- Three motor leads pass from the winding up into a connector box through a slot in an aluminium frame. This part fills the slot, holds the leads and keeps them off its edges.
- Slot: 4.5 x 17 mm with corners of 2.1 mm radius, through a wall 6 mm thick at its middle.
- Leads: 2 mm outside, 5.8 mm apart, in a row along the slot.
- On top of the frame, a gasket begins 2.4 mm from the slot's long centre line on one side, and 10.1 mm from its middle at both ends. Nothing may lie under it.
- The frame reaches about 95 °C.
- It is pushed in from above by hand, over the leads, and must not fall through.
- 20,000 a year.

Silicone suits this place: it stands the frame's heat for years and is soft enough to press in by hand. It is pressed in a simple two-part mould that opens on top of the collar.

The body is 0.15 mm larger than the slot on every side, 4.8 x 17.3 mm, so it holds by its own squeeze. It is 6 mm long, as deep as the wall, with a 0.4 mm chamfer to start it. The three holes are 2 mm, the size of the leads. When the body is squeezed into the slot they close and grip.

A 1 mm collar stops it from falling through. It laps the frame by 1.5 mm at each end of the slot, and hardly at all along the sides. The gasket begins 2.4 mm from the centre line, which is just where the body's own side ends, so a lip along that side would lie under the gasket.

The model, in OpenSCAD:

```openscad
// Lead bush. Plugs the frame's slot and grips the three leads; z = 0 lies on the frame.

$fn = 96;
eps = 0.01;

LEAD_SLOT_L = 4.5;
LEAD_SLOT_W = 17;
LEAD_SLOT_R = 2.1;
BUSH_L = 6;
BUSH_COLLAR = 1.5;
BUSH_COLLAR_T = 1;
BUSH_GRIP = 0.15;
BUSH_CHAMFER = 0.4;
TERMINAL_PITCH = 5.8;
LEAD_D = 2;

long = LEAD_SLOT_L + 2 * BUSH_GRIP;
corner = LEAD_SLOT_R + BUSH_GRIP;

// Hulls the children, set at the four corner centres of a long x width rectangle.
module hull_corners(width) {
    hull()
        for (x = [-1, 1], y = [-1, 1])
            translate([x * (long / 2 - corner), y * (width / 2 - corner), 0])
                children();
}

module plug() {
    translate([0, 0, -BUSH_L])
        hull_corners(LEAD_SLOT_W + 2 * BUSH_GRIP) {
            cylinder(r1 = corner - BUSH_CHAMFER, r2 = corner, h = BUSH_CHAMFER);
            translate([0, 0, BUSH_CHAMFER])
                cylinder(r = corner, h = BUSH_L - BUSH_CHAMFER + eps);
        }
}

module collar() {
    hull_corners(LEAD_SLOT_W + 2 * BUSH_COLLAR)
        cylinder(r = corner, h = BUSH_COLLAR_T);
}

difference() {
    union() {
        plug();
        collar();
    }
    for (i = [-1 : 1])
        translate([0, i * TERMINAL_PITCH, -BUSH_L - eps])
            cylinder(d = LEAD_D, h = BUSH_L + BUSH_COLLAR_T + 2 * eps);  // they close on the leads as the bush is pressed in
}
```
